The bed of a machine table has two long steel tubes side by side, with guide rails on top. A floor between them holds them parallel.

- Inner faces of the tubes: 290 mm apart. Tube length: 2,770 mm, with an end plate across each end.
- Cross ribs will stand on the floor 400, 900, 1,400, 1,900 and 2,400 mm from the front end.
- Bars 80 mm wide cross under the tubes, 15 mm below the floor. Their centres are 190, 800, 1,450, 2,375 and 2,670 mm from the front end.
- The cut pushes the table sideways with up to 600 N, anywhere along the bed.
- Oil and wood dust drop from the drive screw above and should fall through between the ribs.
- A thin switch lead runs lengthwise, 100 to 118 mm left of the middle.
- 120 a year.

The floor works as a level web: it ties both tubes along their whole length, so a side push on one rail loads both. It is one plate, 290 by 2,770 mm, laser cut from 15 mm S235 and welded to the tubes and end plates.

Five holes of 60 mm are meant to let dust and oil through. They lie on the centre line, at 650, 1,150, 1,650, 2,150 and 2,650 mm from the front. The first four are halfway between two ribs and the fifth is behind the last rib. As drawn, the fifth is no use: the last bar lies 15 mm under it and covers all but a 10 mm strip, so dust will pile up there. Before the plate is cut, this hole must move 100 mm forward, to 2,550 mm, where it clears the bar by 50 mm. At 30 mm radius they stay well clear of the lead at 100 mm, and 115 mm of plate is left on each side.

The 400 mm bay in front of the first rib has no hole, so dust there has to be vacuumed out.

CAD program (FreeCAD, mm):

```python
"""Bed floor, about the middle of its length and width: the front end is at y = -1385, and the underside at z = 0."""

import FreeCAD as App
import Part
from FreeCAD import Vector

END_PLATE = 20
BED_REAR = 640
TUBE_W = 100
TUBE_X = 195
HEAD_PLATE_Y = -2170
TUBE_Y = (HEAD_PLATE_Y + END_PLATE, BED_REAR - END_PLATE)
TUBE_L = TUBE_Y[1] - TUBE_Y[0]
TUBE_MID = sum(TUBE_Y) / 2
BED_RIBS = (-1750, -1250, -750, -250, 250)

width = 2 * TUBE_X - TUBE_W
floor = Part.makeBox(width, TUBE_L, 15, Vector(-width / 2, -TUBE_L / 2, 0))
holes = [Part.makeCylinder(60 / 2, 15, Vector(0, y + 250 - TUBE_MID, 0)) for y in BED_RIBS]

result = floor.cut(holes)  # oil and dust fall through
Part.show(result)
```
